A hollow shaft links motor, gear input and brake in a robot joint, at up to 3,030 rpm. Heights run from its gear end.
- Wave generator: piloted on Ø35 at the end face, four M3 on Ø27.
- Seal lip on Ø35, between 13 and 20.
- Front bearing 35 × 47 × 7, from 21 to 28.
- Rotor: bore 40, bonded, from 32 to 54.
- Rear bearing 25 × 37 × 7, from 60 to 67.
- Brake stack on Ø22, from 70.8 to a 1.2 mm circlip at 77.4. Its washers have holes with two flats 20.6 apart and must turn with the shaft. The brake slips at up to 2.2 N m.
- Encoder ring: bore 20, from 79.6 to 83.6, held by an M2 set screw. A recess 0.8 deep in its lower face clears Ø22.
- A Ø13 cable sleeve runs through, in a bush of Ø15 outside.
- 12,000 a year.

The diameters step down both ways from a Ø43 collar. Rotor, rear bearing, brake and encoder ring slide on from one end, the front bearing from the other, and each stops on its own shoulder.

I turn the shaft from C45, harden it and grind the seats. One Ø35 seat, 28 mm long, serves wave generator, seal and front bearing. Its hard ground surface also resists wear by the lip.

The bore is 15 mm, for the bush. That leaves 3 mm of wall under the circlip groove and 2.75 mm under the flats that drive the washers, ample for 2.2 N m.

The last shoulder reaches 0.8 mm into the encoder ring's recess. The circlip groove so keeps 1.8 mm of land behind it; ending at the ring's face would leave 1 mm. A shallow flat takes the set screw, so that its mark doesn't jam the ring.

CAD program (CadQuery, mm):

```python
"""Large motor shaft. Its gear end, from which the heights run, lies at z = -52."""

import math
import cadquery as cq

seat, gear_t = -29, 22  # size 25 gear
cam_pcd, cam_m = 27, 3
stack, stator_top, rotor_bore, rear = 18, 0, 40, 8  # motor
front_top = -24
front_bearing, rear_bearing = (35, 47, 7), (25, 37, 7)
shaft_bore, tail_d, flats, clip = 15, 22, 20.5, (21, 1.2, 2.8)
spring_h, ring_seat = 0.95, 20

LEAD_IN = 0.5
SLIP = 0.04  # on diameter, off the shaft
GRIP = 0.01  # bearing seats, k5
FLANGE_T = 5  # output flange, front plate and rear plate
REAR_BODY = 9.5
REAR_LIP = 1.5
BRAKE_Z = 10.8
WASHER_T = 0.91
STAR_T = 1.9
DISCS = 3
WAVE_H = 1
RING_T, RING_GAP = 4, 1.4
RING_FLAT = 0.25
RING_SINK = 0.8  # the shaft's shoulder stands so far inside the motor's ring, which leaves the circlip's groove its land (DIN 471)
LOW_POST = 20
BOARD_Z = FLANGE_T + LOW_POST
PITCH, TAP_DRILL = 0.5, 2.5  # M3

# levels that follow from the sizes above
spline_top = seat - gear_t - 1
stator_z = stator_top - stack
bearing_z = rear + REAR_BODY - REAR_LIP - WAVE_H - rear_bearing[2]
star_z = rear + BRAKE_Z + WASHER_T
clip_z = star_z + STAR_T + WASHER_T + DISCS * spring_h
board_z = rear + BOARD_Z
motor_ring_z = board_z - RING_GAP - RING_T
ring_shoulder = motor_ring_z + RING_SINK
top = board_z - RING_GAP

# Ground seats as radius, from, to: wave generator with seal and front bearing, rotor, rear bearing.
front, a, b = (front_bearing[0] + GRIP) / 2, spline_top, front_top
rotor, c, d = (rotor_bore - SLIP) / 2, stator_z - 2, stator_top + 2.5
back, e, f = (rear_bearing[0] + GRIP) / 2, bearing_z, rear + BRAKE_Z

tail, collar, ring = (tail_d - SLIP) / 2, rotor_bore / 2 + 1.5, (ring_seat - SLIP) / 2
first, second = front_bearing[0] / 2 + 1.5, rear_bearing[0] / 2 + 1.3
groove, slot = clip[0] / 2, clip_z + clip[1]

shaft_outside = [
    (front - LEAD_IN, a), (front, a + 2 * LEAD_IN), (front, b),
    (first, b), (first, c - 2), (collar, c - 2), (collar, c),
    (rotor, c), (rotor, d - LEAD_IN), (rotor - LEAD_IN, d),
    (second, d), (second, e),
    (back, e), (back, f - LEAD_IN), (back - LEAD_IN, f),
    (tail, f), (tail, clip_z - 0.1), (groove, clip_z - 0.1), (groove, slot), (tail, slot),
    (tail, ring_shoulder), (ring, ring_shoulder), (ring, top - 0.3), (ring - 0.3, top),
]
shaft_inside = [(shaft_bore / 2, top), (shaft_bore / 2, spline_top)]

shaft = (
    cq.Workplane("XZ")
    .polyline(shaft_outside + shaft_inside)
    .close()
    .revolve(360, (0, 0, 0), (0, 1, 0))
)

# A blind tapped hole, with its tap drill three pitches deeper.
depth, core = 2 * cam_m, TAP_DRILL / 2
drilled = depth + 3 * PITCH
tapped = (
    cq.Workplane("XZ")
    .polyline([
        (0, 0), (cam_m / 2, 0), (cam_m / 2, depth), (core, depth),
        (core, drilled), (0, drilled + core / math.tan(math.radians(59))),
    ])
    .close()
    .revolve(360, (0, 0, 0), (0, 1, 0))
    .val()
)
cam_holes = (
    cq.Workplane("XY", origin=(0, 0, spline_top))
    .polarArray(cam_pcd / 2, 0, 360, 4)
    .eachpoint(lambda loc: tapped.moved(loc), True)
)

# flats that drive the friction washers
washer_flats = (
    cq.Workplane("XY", origin=(0, 0, rear + BRAKE_Z))
    .pushPoints([(flats / 2 + 1, 0), (-flats / 2 - 1, 0)])
    .box(2, tail_d, BOARD_Z, centered=(True, True, False))
)

# for the encoder ring's set screw
ring_flat = (
    cq.Workplane("XY", origin=(ring_seat / 2 - RING_FLAT + 1, 0, motor_ring_z))
    .box(2, ring_seat, RING_T, centered=(True, True, False))
)

result = shaft.cut(cam_holes).cut(washer_flats).cut(ring_flat)
```
